Inside the gas valve of a plasma cleaner, a polished steel ball of 10 mm turns between two seats. Design the seat; both sides use the same one, so 600 a year.

Start from the ball's centre and measure outward along the bore. The body's bore is 11 in diameter out to 5.5. From there it is 13, and from 7 on 14, for the thread of a brass fitting. The fitting has a flat face, 11 across, with a 4.5 mm gas hole, and closes the bore at 7.5. The stem that turns the ball is 4.95 thick and stands in the bore between the two seats. The ball's side port is 3 mm. The stem's tongue sits in a slot across the top of the ball, 2 wide, with its floor 3.2 from the centre. When the valve is shut, this slot runs along the bore and its ends face the seats.

The seat must seal on the ball with vacuum on one side and 1 bar on the other, which is only 0.101 × π/4 × 4.5² = 1.6 N on the gas hole. It must also stop gas from creeping round its back, and stay tight as it wears. The ball turns 90° either way, by hand, many times a day. No grease is allowed, since the gas may be oxygen.

With no grease allowed, the seat itself must slide, so it is turned from PTFE, which also stands up to oxygen.

It is 11 across and reaches from 3 to 7.5. The bore holds it as far as 5.5, which is past the part that the ball presses on. Starting at 3 leaves 0.5 beside the stem. The ball's face is cut to a radius of 4.97, so the ball presses in by 0.03 and touches a broad band, from the 4.5 bore out to 7.9 across. When the valve is shut, the ball's slot cuts into this band as far as 6.4 across. That leaves 3.2 - 2.25 = 0.95 of its width to seal there, and the slot's edges never sweep that part. The 4.5 bore continues the fitting's gas hole and is wider than the ball's 3 mm port, so the seat does not throttle the flow.

PTFE creeps and wears, and 0.03 would soon be gone. The back therefore has a rebate, 1.15 deep outside a 7 mm spigot, for an O-ring of 7 x 1.5. The fitting squeezes its cord by 23%. That keeps an estimated 40 N on a worn seat, still to be tested, against 1.6 N from the gas. The same ring closes the path behind the seat.

The model, in CadQuery:

```python
"""Valve seat. The origin is the ball's centre."""

import cadquery as cq

NIPPLE_BORE = 4.5
BALL_D = 10
SEAT_D, SEAT_FROM, SEAT_TO, SEAT_PRELOAD = 11, 3, 7.5, 0.03
SEAT_RING_ID = 7
SEAT_REBATE = 1.15


def plain_ring(outside, bore, height):
    return cq.Workplane("XY").circle(outside / 2).circle(bore / 2).extrude(height)


seat = (
    plain_ring(SEAT_D, NIPPLE_BORE, SEAT_TO - SEAT_FROM)
    .translate((0, 0, SEAT_FROM))
    .cut(
        plain_ring(SEAT_D, SEAT_RING_ID, SEAT_REBATE)
        .translate((0, 0, SEAT_TO - SEAT_REBATE))
    )
    .cut(cq.Workplane("XY").sphere(BALL_D / 2 - SEAT_PRELOAD))
)

result = seat
```
